This plate carries the whole drive of a bench bead mill on four rubber mounts, inside a dry housing. Positions are x, y in mm from the main shaft's axis, y to the rear.

- Shaft bearing: 28 mm outside, flange 30.5 × 2 on top, 6 mm below it
- Arm pivots: 12 mm pins at (±57, 100)
- Bridge posts, M6 threads: (±22, 45)
- Rubber mounts, M6 threads: (±103, -32) and (±103, 245)
- Motor, on top: axis (-53, 185), four M5 threads on a 44 mm square; its 10 mm shaft drives a belt below and needs 10 mm of adjustment each way
- Arm pins, 8 mm, at (±57, 0), driven out downward for service
- M6 transit screws from below: (±103, 105)
- M4 earth screw: (62, 215)

Plate and bridge share about 410 N at each pivot, reversing 60 times a second. Unequal jars make the drive sway. The housing is 277 mm wide inside, from y = -49 to 274. Make 400 a year.

Shaft and pivots must keep their distances while the arms reverse, so one plate holds them all and their seats are bored in one set-up. It is S235 steel, 236 × 304 × 12 mm, cut, milled and zinc plated. Its mass is useful: about 830 cm³ × 7.85 = 6.5 kg reduces how far unequal jars can shake the drive. The outline leaves about 20 mm to the housing at left and right, 14 mm behind and 5 mm in front, where two rubber bumpers 3 mm thick catch a knock.

The shaft's bearing goes into a bore of 27.983 to 27.996 mm, a transition fit, with a small lead-in. Each pivot stands in a 12 mm seat, 5 mm deep. The 7 mm below it takes the clamping screw through a 6.6 mm hole. The bore and both seats are masked for plating: 8 µm of zinc would make them 16 µm narrower, more than the bore's whole tolerance of 13 µm.

The motor's four screw slots allow 20 mm of movement for belt tension, and a slot 20 mm wide and 40 mm long clears its shaft. Holes of 9 mm under the 8 mm arm pins let a drift push them out. The transit and earth holes are threaded.

CAD program (build123d, mm):

```python
"""Base plate. The origin lies level with its top face, 55 mm in front of the shaft's axis and 11 mm in front of the plate's edge."""

from math import cos, radians, sin
from build123d import *

SIDES = (-1, 1)  # left, right
DOWN = (0, 0, -1)
CLEAR = {3: 3.4, 4: 4.5, 5: 5.5, 6: 6.6, 8: 9}  # screw holes
FEET = [(s * 103, y) for y in (23, 300) for s in SIDES]
TRANSIT = [(s * 103, 160) for s in SIDES]  # two M6 screws hold the drive down for carriage, and are taken out for use
ARM_X = 57
BASE_W, BASE_Y, BASE_T, BASE_R = 236, (11, 315), 12, 12
DRIFT_D = 9
SHAFT_Y = 55
PIVOT_Y = 155
COUPLER_PINS = [(s * ARM_X, SHAFT_Y) for s in SIDES]
PIVOTS, POSTS = [(s * ARM_X, PIVOT_Y) for s in SIDES], [(s * 22, 100) for s in SIDES]
MAIN_BEARING = (12, 28, 8)
BASE_SEAT = MAIN_BEARING[1] - 0.01
LEAD_IN = 0.4
SEAT_L = 5
CENTRES = 192.5
MOTOR_ANGLE = 16
MOTOR_X, MOTOR_Y = -CENTRES * sin(radians(MOTOR_ANGLE)), SHAFT_Y + CENTRES * cos(radians(MOTOR_ANGLE))
MOTOR_BOLTS = 44
MOTOR_CLEAR = 20
TENSION = 20
MOTOR_SCREWS = [(MOTOR_X + a * MOTOR_BOLTS / 2, MOTOR_Y + b * MOTOR_BOLTS / 2) for a in SIDES for b in SIDES]
EARTH_TAB = (62, 270)


def base_outline():
    with BuildSketch() as outline:
        with Locations((0, sum(BASE_Y) / 2)):
            RectangleRounded(BASE_W, BASE_Y[1] - BASE_Y[0], BASE_R)
        with Locations((MOTOR_X, MOTOR_Y)):
            SlotCenterToCenter(TENSION, MOTOR_CLEAR, rotation=90, mode=Mode.SUBTRACT)
    return outline.sketch


def bearing_plate(outline, thick, seat):
    """A plate under z = 0 with the shaft's bearing bore, the pivots' seats and the posts' holes."""
    with BuildPart() as part:
        extrude(outline, amount=thick, dir=DOWN)
        with Locations((0, SHAFT_Y)):
            CounterSinkHole(seat / 2, seat / 2 + LEAD_IN, counter_sink_angle=90)
        with Locations(PIVOTS):
            CounterBoreHole(CLEAR[6] / 2, MAIN_BEARING[0] / 2, SEAT_L)
        with Locations(POSTS):
            Hole(CLEAR[6] / 2)
    return part.part


with BuildPart() as part:
    add(bearing_plate(base_outline(), BASE_T, BASE_SEAT))
    with Locations(TRANSIT):
        Hole(6 / 2)
    with Locations(COUPLER_PINS):
        Hole(DRIFT_D / 2)
    with Locations(FEET):
        Hole(CLEAR[6] / 2)
    with Locations(EARTH_TAB):
        Hole(4 / 2)
    with BuildSketch():
        with Locations(MOTOR_SCREWS):
            SlotCenterToCenter(TENSION, CLEAR[5], rotation=90)
    extrude(amount=-BASE_T, mode=Mode.SUBTRACT)

result = part.part
```
